This is the central body of a hand-held underwater gripper, 20 a year, used in salt water. It carries six soft fingers below a water manifold. Heights count up from its flat gripping face, and x and y from its centre. The manifold's underside, 90 x 35 mm, lies at 40, with M2 threads at x ±42, y ±15; needles hang from it down to 13.5. Two end fingers run straight down from x ±39, height 25.5. Four side fingers start at x ±15, y ±16, height 27.5, and lean 15° outward going down. Each root has a pad 14.5 x 9 x 1.5 mm towards the palm, and a 1.8 mm tube that must get inside. A clamp 18 x 20.5 mm, starting 3 mm below the root's end, is held by two M2 screws, 5 mm below that end and 8.25 mm either side, often undone. The catch loads it with 0.2 N.

Six finger seats at two angles, a hollow for the tubes and only 20 a year point to printing in resin. I print it on its gripping face as a box with 3 mm walls, open at the top so that uncured resin washes out and the tubes can be drawn up.

The long walls lean 15°, as the side fingers do, and so end under two rails, 6 wide and 8 high. The rails are 90 long and overhang the 78 mm box, which leaves the screws at x ±42 free to come up from below.

Each pad gets a recess 1.5 deep with 0.2 mm of play at the sides, which leaves 1.5 mm of wall behind it. Above each side finger a slot lets the tube in; the end walls simply stop at 25.5. Printed M2 threads would wear out with frequent finger changes, so the screw holes are 3.4 mm wide, for glued metal inserts. The lower edges are rounded, since they can touch the animal.

The model, in CadQuery:

```python
"""Palm."""

import math
import cadquery as cq

PALM_L, PALM_W, PALM_H = 78, 45, 32
PALM_WALL, PALM_EDGE_R, PALM_LEAN = 3, 3, 15
END_WALL_H = 25.5
RAIL_W, RAIL_H = 6, 8
SLOT_PLAY = 0.4  # round a finger's root
MANIFOLD_L = 90
MANIFOLD_W = 35
MANIFOLD_R = 2
RAIL_SCREW_X, RAIL_SCREW_Y, SPARE_HOLE_X = 42, 15, 33
HOLDER_L = 18
HOLE_PITCH_L, HOLE_PITCH_W = 14, 16.5
HOLDER_SCREWS = [(-HOLE_PITCH_L / 2, s * HOLE_PITCH_W / 2) for s in (-1, 1)]  # the lower two holes stay empty
INSERT_D = 3.2
GLUE_PLAY = 0.2
FINGER_W = 9
ROOT_OUT = 3  # stands above the holder
PAD_L, PAD_T = 14.5, 1.5
FINGER_PITCH, SIDE_SEAT_H = 30, 27.5
FINGERS = {
    "Left": (180, 0), "Right": (0, 0),
    "Front left": (-90, -FINGER_PITCH / 2), "Front right": (-90, FINGER_PITCH / 2),
    "Back left": (90, FINGER_PITCH / 2), "Back right": (90, -FINGER_PITCH / 2),
}
M2 = (2, 3.8, 1.5, 2.4)


def wall_y(z):
    """The outside of the palm's long wall at height z."""
    lean = math.radians(PALM_LEAN)
    return PALM_W / 2 - PALM_EDGE_R + PALM_EDGE_R / math.cos(lean) - (z - PALM_EDGE_R) * math.tan(lean)


def seat(name):
    """Where a finger's root ends on its wall: x down the wall, z out of it."""
    wall, along = FINGERS[name]
    out, height, lean = (wall_y(SIDE_SEAT_H), SIDE_SEAT_H, PALM_LEAN) if wall % 180 else (PALM_L / 2, END_WALL_H, 0)
    return cq.Location((0, 0, 0), (0, 0, 1), wall) * cq.Location((out, along, height), (0, 1, 0), 90 - lean)


inset = PALM_WALL / math.cos(math.radians(PALM_LEAN))
rail_inside = MANIFOLD_W / 2 - RAIL_W

palm = (
    cq.Workplane("YZ")
    .polyline([(-wall_y(0), 0), (wall_y(0), 0), (wall_y(PALM_H), PALM_H), (-wall_y(PALM_H), PALM_H)])
    .close()
    .extrude(PALM_L / 2, both=True)
    .edges("|X").edges("<Z").fillet(PALM_EDGE_R)
    .faces("<X or >X").edges("not >Z").fillet(1)
)

low, high = wall_y(PALM_WALL) - inset, wall_y(PALM_H) - inset
room = (
    cq.Workplane("YZ")
    .polyline([(-low, PALM_WALL), (low, PALM_WALL), (high, PALM_H), (-high, PALM_H)])
    .close()
    .extrude(PALM_L / 2 - PALM_WALL, both=True)
)
palm = palm.cut(room)

# the end walls stop short
palm = palm.cut(
    cq.Workplane("XY", origin=(0, 0, END_WALL_H))
    .box(2 * PALM_L, 2 * high, PALM_H, centered=(True, True, False))
)

# slot for the feed tube
slot = (
    cq.Workplane("XY")
    .box(PALM_H, FINGER_W + SLOT_PLAY, 2 * PALM_WALL, centered=(False, True, False))
    .translate((-PALM_H, 0, -2 * PALM_WALL))
)
# recess for the finger's pad
recess = (
    cq.Workplane("XY")
    .box(PAD_L + SLOT_PLAY / 2, FINGER_W + SLOT_PLAY, PAD_T, centered=(False, True, False))
    .translate((0, 0, -PAD_T))
)
holes = (
    cq.Workplane("XY", origin=(ROOT_OUT + HOLDER_L / 2, 0, 0))
    .rarray(HOLE_PITCH_L, HOLE_PITCH_W, 2, 2)
    .circle(M2[0] / 2)
    .extrude(-PALM_WALL - 0.5)
    .pushPoints(HOLDER_SCREWS)
    .circle((INSERT_D + GLUE_PLAY) / 2)
    .extrude(-PALM_WALL - 0.5)
)
for name in FINGERS:
    for cutter in (slot, recess, holes):
        palm = palm.cut(cq.Workplane(obj=cutter.val().moved(seat(name))))

# rails
rail = (
    cq.Workplane("XY", origin=(0, 0, PALM_H))
    .center(0, rail_inside + RAIL_W / 2)
    .rect(MANIFOLD_L, RAIL_W)
    .extrude(RAIL_H)
    .edges("|Z").fillet(MANIFOLD_R)
    .faces(">Z").workplane(origin=(0, 0, 0))
    .pushPoints([(s * x, RAIL_SCREW_Y) for x in (RAIL_SCREW_X, SPARE_HOLE_X) for s in (-1, 1)])
    .hole(M2[3])
)
palm = palm.union(rail).union(rail.mirror("XZ"))

result = palm
```
